- Needed: 40,000 a year, two per cell, to let a spectrophotometer's beam through an open liquid cell and seal its front and rear.
- The plate seats on a flat, polished quartz glass frame, 12.5 mm wide, 45 mm high and 10 mm thick. Datum: the frame's foot and centre line.
- The frame's slot is 4 mm wide from 3.2 to 41 mm up, then widens to 9 mm at the rim.
- The frame's outer corners at foot and rim have 0.3 mm bevels at 45 degrees.
- With a plate on each side, the cell must be 12.5 mm deep to suit a sprung pocket of at least 12.65 mm.
- Each plate passes at least 87% of the light in air, from 260 to 2,200 nm.
- A tissue presses anywhere on it with 3 N.
- It meets samples, ethanol, short bleach rinses and 121 °C. Nothing may leak or add to the 10 mm light path.

Thickness follows from the cell's depth: (12.5 − 10) / 2 = 1.25 mm. The question is whether that is strong enough. At the rim the plate spans 9 mm; 3 N at mid-span gives 3 × 9 / 4 = 6.75 N mm. On a 5 mm high strip that is 6 × 6.75 / (5 × 1.25²) = 5.2 MPa, against roughly 50 MPa for sound quartz glass.

Quartz glass also passes light at 260 nm, where ordinary glass doesn't, and can be fused to the frame without a glue line that would lengthen the path. Two polished faces losing about 4% each pass 0.96² = 92%.

The plate is a plain 12.5 × 45 mm rectangle, cut from sheet and lapped flat. Its inner face is polished before joining, since no tool reaches it later; the outer face is finished on the whole cell.

The outer edges get 0.3 mm bevels against chipping and to enter the pocket. The four corners are cut by the same 0.3 mm, so the frame's bevels run on across the plate. The inner face's long edges stay sharp, for a full seam.

CAD program (CadQuery, mm):

```python
"""Window. Polished plate. The face at z = 0 is wetted and fused; the outer face is bevelled."""

import cadquery as cq

WIDTH = 12.5  # square; fits the standard cuvette holder
HEIGHT = 45
PATH = 10  # light path, window to window
BEVEL = 0.3  # on the cell's twelve outer edges: against chipping, and a lead-in to the holder
WINDOW = (WIDTH - PATH) / 2

window = (
    cq.Workplane("XY")
    .box(WIDTH, HEIGHT, WINDOW, centered=(True, False, False))
    .faces(">Z")
    .edges()
    .chamfer(BEVEL)
)

# the side walls' bevels run on across the window
outline = (
    cq.Workplane("XY")
    .box(WIDTH, HEIGHT, WINDOW, centered=(True, False, False))
    .edges("|Z")
    .chamfer(BEVEL)
)

result = window.intersect(outline)
```
